A vacuum gripper's frame is built from 50 × 50 mm aluminium profiles that lie across each other in two layers. At each of eight crossings they must be clamped together without drilling them, so that a hirer can slide them to suit another sheet.

Four M8 screws pass beside the profiles at each crossing, right through both layers, and are drawn up to 2.4 kN each. Design the piece that spreads their force, one above and one below. The profiles' edges are bevelled by 3 mm.

In the worst case, with half the suction cups out of action, a crossing carries 0.9 kN that tries to pull the layers apart. The frame gets wet and oily, and is knocked about. That makes 1,920 pieces a year.

Four screws give 9.6 kN of clamping against 0.9 kN that pulls, so the joint stays shut. The question is how thick the plate must be to bridge from profile to screw.

Each screw has to miss both profiles: 25 mm of half width, 4 mm of screw and 2 mm of air put it at 31 mm from the middle, both ways. The plate is 84 mm square, which leaves 6.5 mm outside the 9 mm holes.

It bears out to 22 mm, where the bevel starts, so two screws bend it with 4.8 kN × 9 mm = 43 N·m. At 5 mm thick that is 123 MPa. At 4 mm it would be 193 MPa, close to the yield of 304.

The stainless steel needs no paint, which sliding profiles would scrape off. The plate is flat, laser-cut, with 4 mm corners, and the same piece serves above and below.

CAD program (CadQuery, mm):

```python
"""Crossing plate."""

import cadquery as cq

CROSSING, CROSSING_T, CROSSING_SCREW = 84, 5, 31  # the clamp screws of the frame are drawn up to 4 N m, 2.4 kN each


def corners(x, y):
    return [(i * x, j * y) for i in (-1, 1) for j in (-1, 1)]


plate = (
    cq.Workplane("XY")
    .rect(CROSSING, CROSSING)
    .extrude(CROSSING_T)
    .edges("|Z")
    .fillet(4)
    .faces(">Z")
    .workplane(origin=(0, 0, CROSSING_T))
    .pushPoints(corners(CROSSING_SCREW, CROSSING_SCREW))
    .hole(9)
)

result = plate
```
